Body of a servo motor; joins two shields, holds the stator, sheds 68 W. IP65; 5,000 a year. Datum: front seam z = 0, z rearward, y up, right-handed; rear seam z = 242.
- Shields: spigots 61.97 js6 x 7 with O-rings. M2.5 screws: front (±18, ±31.7), (±31.7, ±18); rear (±30.5, ±17.5). Dowels 2 mm at (12, −32). Rear skirt 60.9 mm from z = 175.
- Stator: 62.1 +0.046/−0.038, z = 43 to 123.5, 4.2 N m. Behind it, a 59.6 mm board, then a 59.2 mm shroud, z = 145 to 174, with a 4.3 mm top groove for clocking.
- Connection box, 38 x 55, on top, centre z = 214.5. At (x, z): M2.5 (±16, 190.2), (±16, 236.8), (12.8, 207.9), (12.8, 224.1); earth M3 (12, 199.9); lead passages 17.5 x 11 at (−1.75, 196), 14 x 8 at (3.5, 231.5).
- Flange screws: 10 mm heads at (±28.6, ±28.6), driven from behind.

One section serves the whole length, so I extrude it in 6063-T6, saw it to 242 mm, then bore, mill and drill it. The section is 69 mm square. Its corners step back to 34.3 mm from the axis, which clears the flange screws' heads by 1.2 mm.

The bore is extruded at 60 mm with a 4 mm rib on top. Boring leaves that rib only from z = 145 to 174, where it fits the shroud's groove and clocks the stator. The front seat, 62 0/−0.02, runs to a shoulder at 123.5 mm. There the stator shrinks in by 0.062 to 0.166 mm, which carries torque and heat; at 180 °C the seat opens by 0.23 mm. Behind it the bore is 60.6 mm for the board and 61 mm for the skirt, then 62 mm again for the rear spigot.

The box's seat is milled 0.2 mm deep, flat and bare for earthing. Its M2.5 threads are blind, 4.8 mm deep, so they don't leak into the bore.

CAD program (FreeCAD, mm):

```python
"""Housing. z = 0 is its front face; STACK_Z, STACK_END, KEEL_Z, SHROUD_END, HOUSING_END and BOX_Z count from the flange face, FLANGE_T ahead of it."""

import math
import FreeCAD as App
import Part
from FreeCAD import Vector

FLANGE_T = 7
SCREW_NEAR, SCREW_FAR = 18, 31.7  # the front shield's eight screws, from the middle planes
BODY = 69
LOBE, LOBE_CHAMFER, GROOVE_FLOOR, EDGE_R = 21.5, 2.5, 27, 0.8  # the stepped corners
HOUSING_END = 249  # seam to the rear shield
HOUSING_L = HOUSING_END - FLANGE_T
RAW_BORE, BORE, RELIEF_BORE, GUIDE_BORE, REAR_SEAT_L = 60, 62, 60.6, 61, 8  # as extruded; seats at both ends
KEEL_W, KEEL_TIP, KEEL_Z = 4, 28, 152  # extruded rib along the top of the raw bore, which clocks the stator by its shroud
DOWEL_D, DOWEL_L, DOWEL_AT = 2, 6, (12, -32)  # clocks each shield
SCREW = 2.5
DOWEL_DEPTH = DOWEL_L / 2 + 1
DOWEL_SEAT = DOWEL_D + 0.02
END_THREAD = 7
STACK = 80.5
STACK_Z = 50
STACK_END = STACK_Z + STACK
SHROUD_END = 181
REAR_NEAR = 17.5
REAR_FAR = 30.5
BOX_L = 55
BOX_Z = HOUSING_END - BOX_L / 2
SEAT_DEPTH, SEAT_RIM = 0.2, 0.3  # the box's seat is milled flat and masked: earth lug and lid bear on bare metal
SEAT_H = BODY / 2 - SEAT_DEPTH
LID_SCREWS = [(x, y) for x in (-16, 16) for y in (-24.3, 22.3)]
LID_THREAD = 4.8
FRONT_WAY, REAR_WAY = (1.75, -18.5, 17.5, 11), (-3.5, 17, 14, 8)  # lead passages: x, y, width, length
WAY_R = 2.5
EARTH_AT = (-12, -14.6)
EARTH_SCREW = 3
POSTS = [(-12.8, -6.6), (-12.8, 9.6)]
PITCH = {2: 0.4, 2.5: 0.45, 3: 0.5, 4: 0.7}
FRONT_SCREWS = [(sx * a, sy * b) for a, b in ((SCREW_NEAR, SCREW_FAR), (SCREW_FAR, SCREW_NEAR)) for sx in (-1, 1) for sy in (-1, 1)]
SHIELD_SCREWS = [(sx * REAR_FAR, sy * REAR_NEAR) for sx in (-1, 1) for sy in (-1, 1)]


def tan(angle):
    return math.tan(math.radians(angle))


def turned(x, y, angle):
    """The point x, y swung about the origin."""
    c, s = math.cos(math.radians(angle)), math.sin(math.radians(angle))
    return x * c - y * s, x * s + y * c


def outline(corners):
    """A closed face through corners (x, y) or (x, y, radius)."""
    points = [Vector(c[0], c[1], 0) for c in corners]
    arcs = []
    for i, corner in enumerate(corners):
        p = points[i]
        if len(corner) < 3:
            arcs.append((p, None, p))
            continue
        radius = corner[2]
        back = (points[i - 1] - p).normalize()
        ahead = (points[(i + 1) % len(points)] - p).normalize()
        half = back.getAngle(ahead) / 2
        inward = (back + ahead).normalize()
        start = p + back * (radius / math.tan(half))
        middle = p + inward * (radius / math.sin(half) - radius)
        end = p + ahead * (radius / math.tan(half))
        arcs.append((start, middle, end))
    edges = []
    for i, (start, middle, end) in enumerate(arcs):
        edges.append(Part.LineSegment(arcs[i - 1][2], start).toShape())
        if middle is not None:
            edges.append(Part.Arc(start, middle, end).toShape())
    return Part.Face(Part.Wire(edges))


def ring(corners):
    """A body of revolution about z through corners (r, z)."""
    points = [Vector(r, 0, z) for r, z in corners]
    face = Part.Face(Part.makePolygon(points + points[:1]))
    return face.revolve(Vector(0, 0, 0), Vector(0, 0, 1), 360)


def drilled(d, depth):
    """Room of a blind hole from z = 0 downward, with a carbide drill's point."""
    return ring([(0, 0), (d / 2, 0), (d / 2, -depth), (0, -depth - d / 2 * tan(20))])


def tapped(d, depth):
    """Room of a blind thread from z = 0 downward, and of its core hole two pitches further."""
    core, end = (d - PITCH[d]) / 2, depth + 2 * PITCH[d]
    return ring([(0, 0), (d / 2, 0), (d / 2, -depth), (core, -depth), (core, -end), (0, -end - core * tan(20))])


def body_corners():
    """The section of the housing: a square with stepped corners."""
    half = BODY / 2
    eighth = [(half, LOBE - LOBE_CHAMFER), (half - LOBE_CHAMFER, LOBE), (GROOVE_FLOOR, LOBE)]
    quarter = eighth + [(y, x) for x, y in reversed(eighth)]
    return [(*turned(x, y, angle), EDGE_R) for angle in (0, 90, 180, 270) for x, y in quarter]


BOX_SEAT = App.Placement(Vector(0, SEAT_H, BOX_Z - FLANGE_T),
                         App.Rotation(Vector(-1, 0, 0), Vector(0, 0, 1), Vector(0, 1, 0), "ZXY"))  # the box's frame on the housing
WAY_DEPTH = 9


def housing_bore():
    """Corners of the bore, from the housing's front face: stator seat, relief for the winding board, raw land, guide and rear seat."""
    seat, relief, raw, guide = BORE / 2, RELIEF_BORE / 2, RAW_BORE / 2, GUIDE_BORE / 2
    stop, end, step, mouth = STACK_END - FLANGE_T, KEEL_Z - FLANGE_T, SHROUD_END - FLANGE_T, HOUSING_L - REAR_SEAT_L
    return [(seat + 0.4, 0), (seat, 1), (seat, stop), (relief, stop), (relief, end), (raw, end), (raw, step), (guide, step),
            (guide, mouth - 1), (seat, mouth), (seat, HOUSING_L - 1), (seat + 0.4, HOUSING_L)]


def keel_corners():
    """The section of the rib in the raw bore."""
    half, root = KEEL_W / 2, RAW_BORE / 2 + 1
    return [(half, root), (half, KEEL_TIP, 0.8), (-half, KEEL_TIP, 0.8), (-half, root)]


housing = outline(body_corners()).extrude(Vector(0, 0, HOUSING_L))
housing = housing.cut(ring([(0, 0), *housing_bore(), (0, HOUSING_L)]))
keel = outline(keel_corners()).extrude(Vector(0, 0, SHROUD_END - KEEL_Z))
housing = housing.fuse(keel.translated(Vector(0, 0, KEEL_Z - FLANGE_T))).removeSplitter()

seat_l = BOX_L + 2 * SEAT_RIM
seat = Part.makeBox(BODY, seat_l, SEAT_DEPTH + 1, Vector(-BODY / 2, -seat_l / 2, 0))
housing = housing.cut(seat.transformed(BOX_SEAT.toMatrix()))

holes = []
for screws, z, flip in ((FRONT_SCREWS, 0, 180), (SHIELD_SCREWS, HOUSING_L, 0)):
    turn = App.Rotation(Vector(1, 0, 0), flip)
    for at in screws:
        holes.append(tapped(SCREW, END_THREAD).transformed(App.Placement(Vector(*at, z), turn).toMatrix()))
    dowel = drilled(DOWEL_SEAT, DOWEL_DEPTH + 0.6)
    holes.append(dowel.transformed(App.Placement(Vector(*DOWEL_AT, z), turn).toMatrix()))

for x, y, width, length in (FRONT_WAY, REAR_WAY):
    way = outline([(x + sx * width / 2, y + sy * length / 2, WAY_R) for sx, sy in ((-1, -1), (1, -1), (1, 1), (-1, 1))])
    holes.append(way.extrude(Vector(0, 0, -WAY_DEPTH)).transformed(BOX_SEAT.toMatrix()))
earth = Part.makeCylinder(EARTH_SCREW / 2, WAY_DEPTH, Vector(*EARTH_AT, -WAY_DEPTH))
holes.append(earth.transformed(BOX_SEAT.toMatrix()))

for x, y in LID_SCREWS + POSTS:
    thread = tapped(SCREW, LID_THREAD).translated(Vector(x, y, 0))
    holes.append(thread.transformed(BOX_SEAT.toMatrix()))

for hole in holes:
    housing = housing.cut(hole)

result = housing.removeSplitter()
Part.show(result)
```
